This joint of a water monitor takes 10 bar water (16 at proof) from a socket on its right, turns it forward through a 42 mm waterway into the barrel, and tilts from -30 to +90 degrees. Along the tilt axis from the jet's line, right positive, it runs in a 50.1 mm bush at 28 to 37 mm and an O-ring in a 50.3 mm bore at 39 to 42, a 55 mm lip seal at -43 to -35, a worm wheel (50.05 mm bore, 4 mm key, circlip) at -75 to -47 and a 30 mm bearing at -97 to -81. The barrel's face lies 36 mm ahead, with a 48 x 11 mm spigot and M4 screws at 44 x 41 mm; 10 mm stop heads stand 44 mm from the axis, at -82.7 and 142.7 degrees. Loads are 1.1 kN from the jet, 3.1 kN of thrust to the left and 40 N m; 40 a year.

The waterway turns through 90 degrees on a 28 mm radius, which no drill can follow, so I cast the hub in sand round one core; 40 a year don't pay for a costlier mould. The metal is 304 stainless: seals and a bush rub on it and water runs through it, and the right-hand spigot has only 4 mm of wall, where 16 bar makes 1.6 x 21 / 4 = 8.4 MPa. Both ends are then turned, with the seats stepping up from 30 to 50 to 55 mm, so that bearing, wheel and seal slide on from the left. The body is 60 mm high. Its flat top and underside, 30 mm from the jet's line, meet the stop heads at the two ends of travel. The front is milled flat for the barrel, and its 48 mm seat leaves 3.5 mm of metal at the right, its thinnest place.

The model, in CadQuery:

```python
"""Tilt hub. Sand-cast round one core. Along its z (the tilt axis, from the jet's line to the right): the trunnion with the worm wheel, the elbow, and the spigot that runs in the socket.
The barrel leaves along +y; -x is up."""

import math

import cadquery as cq

GRIP = 0.01
SLIP = 0.02
BORE = 42
SWIVEL_D = 50
LIP_D = 55
TRUNNION = (30, 62, 16)
CLIP_D = 47
CLIP_W = 2.15
GEAR_HUB = 28
KEY_SMALL = (4, 4, 22)
KEY_DEEP = 2.3
ELBOW_R = 28
PAD_X = -35
SOCKET_END = 47
TILT_CASE_H = 52
TILT_CASE_X, TILT_WORM_X = PAD_X - TILT_CASE_H, PAD_X - TILT_CASE_H / 2
TRUNNION_X = TILT_CASE_X - 10
HUB_XS, HUB_R, HUB_FLAT, HUB_END_X = (PAD_X + 1, 27.5), 30, 36, SOCKET_END - 1
BARREL_SCREWS = [(sx * 22, sy * 20.5) for sx in (1, -1) for sy in (1, -1)]
BARREL_THREAD = 48
BARREL_SPIGOT = 11
PITCHES = {3: 0.5, 4: 0.7, 5: 0.8, 6: 1, 8: 1.25, 10: 1.5, 12: 1.75}
TAP_DRILLS = {3: 2.5, 4: 3.3, 5: 4.2, 6: 5, 8: 6.8, 10: 8.5, 12: 10.2}


def drilled_depth(size, depth):
    return depth + 3 * PITCHES[size]


def tapped(body, size, depth, at, on):
    """Blind threads that go into the plane, against its normal."""
    thread = cq.Workplane(on).pushPoints(at).circle(size / 2).extrude(-depth)
    drill = cq.Workplane(on).pushPoints(at).circle(TAP_DRILLS[size] / 2).extrude(-drilled_depth(size, depth))
    return body.cut(thread).cut(drill)


def seat(d, depth, y, lead=1):
    """A bore that goes in from the flat at y, with a lead-in chamfer."""
    return (
        cq.Workplane("XY")
        .polyline([(0, y - depth), (d / 2, y - depth), (d / 2, y - lead), (d / 2 + lead, y), (0, y)])
        .close()
        .revolve(360, (0, 0, 0), (0, 1, 0))
    )


def keyseat(key, z, shaft_d, deep):
    """A closed keyseat on the +y side of a shaft along z."""
    floor = cq.Plane(origin=(0, shaft_d / 2 - deep, z), xDir=(0, 0, 1), normal=(0, 1, 0))
    return cq.Workplane(floor).slot2D(key[2], key[0]).extrude(key[1])


def hub_blank(lead=1):
    wheel, clip = TILT_WORM_X + GEAR_HUB / 2, TILT_WORM_X - GEAR_HUB / 2
    journal = TRUNNION_X + TRUNNION[2]
    trunnion_r = (TRUNNION[0] - SLIP) / 2
    collar_r = (SWIVEL_D - 0.3) / 2
    wheel_r = (SWIVEL_D + GRIP) / 2
    spigot_r = (SWIVEL_D - 0.05) / 2
    points = [
        (0, TRUNNION_X),
        (trunnion_r - lead, TRUNNION_X),
        (trunnion_r, TRUNNION_X + lead),
        (trunnion_r, journal),
        (19, journal),
        (19, journal + 1),
        (collar_r, journal + 1),
        (collar_r, clip - CLIP_W),
        (CLIP_D / 2, clip - CLIP_W),
        (CLIP_D / 2, clip),
        (wheel_r, clip),
        (wheel_r, wheel),
        # a ramp that opens the lip seal, and the land that it runs on
        (LIP_D / 2 - 1, wheel),
        (LIP_D / 2, wheel + 2),
        (LIP_D / 2, HUB_XS[0]),
        (HUB_R, HUB_XS[0]),
        (HUB_R, HUB_XS[1]),
        (spigot_r, HUB_XS[1]),
        (spigot_r, HUB_END_X - lead),
        (spigot_r - lead, HUB_END_X),
        (0, HUB_END_X),
    ]
    return cq.Workplane("XZ").polyline(points).close().revolve(360, (0, 0, 0), (0, 1, 0))


def hub_way(past=1):
    """The hub's waterway, run on past its two mouths."""
    mid = ELBOW_R * (1 - math.sqrt(0.5))
    path = (
        cq.Workplane("YZ")
        .moveTo(HUB_FLAT + past, 0)
        .lineTo(ELBOW_R, 0)
        .threePointArc((mid, mid), (0, ELBOW_R))
        .lineTo(0, HUB_END_X + past)
    )
    return cq.Workplane("XZ", origin=(0, HUB_FLAT + past, 0)).circle(BORE / 2).sweep(path)


flat = cq.Plane(origin=(0, HUB_FLAT, 0), xDir=(0, 0, 1), normal=(0, 1, 0))
block = (
    cq.Workplane("XY", origin=(0, 0, HUB_XS[0]))
    .box(2 * HUB_R, HUB_FLAT, HUB_XS[1] - HUB_XS[0], centered=(True, False, False))
)
hub = (
    hub_blank()
    .union(block)
    .cut(hub_way())
    .cut(seat(BARREL_THREAD, BARREL_SPIGOT + 0.2, HUB_FLAT))
)
hub = tapped(hub, 4, 9, BARREL_SCREWS, flat)
hub = hub.cut(keyseat(KEY_SMALL, TILT_WORM_X, SWIVEL_D, KEY_DEEP))

result = hub
```
